Two of these guide the tool plate of an air cylinder and stop it from turning. All distances run back from the plate's rear face.
- The plate has a 10 mm H7 pilot, 2 mm deep. An M5 bolt enters the rod there by 10.7 mm.
- The rod runs in an oil-soaked bronze bush, 10 H7 and 30 mm long. The bush starts at 7 mm when retracted and at 47 mm when extended.
- The housing's rear face is at 79 mm when retracted. The rod must never pass it, though the end stop can give 1.5 mm.
- Load per rod: 12 N sideways, 7 mm ahead of the datum, at up to 500 mm/s.
- The plate may rotate ±0.1° at most, with the rods 46 mm apart.
- 40,000 a year.

Extended, the bush ends 77 mm behind the plate, and the pilot adds 2 mm. A 79 mm rod therefore just fills the bush at full stroke. Retracted, it stops 2 mm short of the rear face, more than the end stop can give.

Strength is no issue: 12 N x 54 mm on a 97 mm³ section modulus is 7 MPa. Play and wear decide. I turn the ends on C45 bright bar, grind it centreless to 9.94 mm and hard chrome it to 9.97. The play is then 0.03 to 0.045 mm, and rotation stays within 0.0225 / 23 = 0.06°.

The free end has a 1 mm lead at 30°, so it enters the bush without scraping the bronze. The plate end has a 0.3 mm chamfer and an M5 thread 12 mm deep, which leaves 2.5 mm of steel round the thread.

The model, in CadQuery:

```python
"""Guide rod. The free end lies on z = 0."""

import math
import cadquery as cq

EDGE = 0.3  # broken edges and hole mouths
LEAD = 30  # lead-in for seals and bushes, degrees from the axis
M5 = 5
TAP_DRILL = {M5: 4.2}
DRILL_POINT = 140
CHROME = 0.015
GUIDE_D, GUIDE_PLAY = 10, 0.03  # running play of the chromed rod
GUIDE_L = 79  # stays inside the rear face when the rear bumper gives
GUIDE_LEAD = 1
GUIDE_THREAD, GUIDE_DRILL = 12, 14
TAN_LEAD = math.tan(math.radians(LEAD))


def point_length(d):
    """Length of a drill's point."""
    return d / 2 / math.tan(math.radians(DRILL_POINT / 2))


def turned(outline):
    """The solid that an outline of (radius, z) sweeps about z."""
    return cq.Workplane("XZ").polyline(outline).close().revolve(360, (0, 0), (0, 1))


def tapped(d, thread, depth):
    """Outline of a blind tapped hole with a countersunk mouth."""
    core = TAP_DRILL[d]
    return [(0, 0), (d / 2 + EDGE, 0), (d / 2, EDGE), (d / 2, thread), (core / 2, thread), (core / 2, depth), (0, depth + point_length(core))]


radius = (GUIDE_D - GUIDE_PLAY) / 2 - CHROME

rod = turned([
    (0, 0),
    (radius - GUIDE_LEAD * TAN_LEAD, 0),
    (radius, GUIDE_LEAD),
    (radius, GUIDE_L - EDGE),
    (radius - EDGE, GUIDE_L),
    (0, GUIDE_L),
])
hole = (
    turned(tapped(M5, GUIDE_THREAD, GUIDE_DRILL))
    .rotate((0, 0, 0), (1, 0, 0), 180)
    .translate((0, 0, GUIDE_L))
)

result = rod.cut(hole)
```
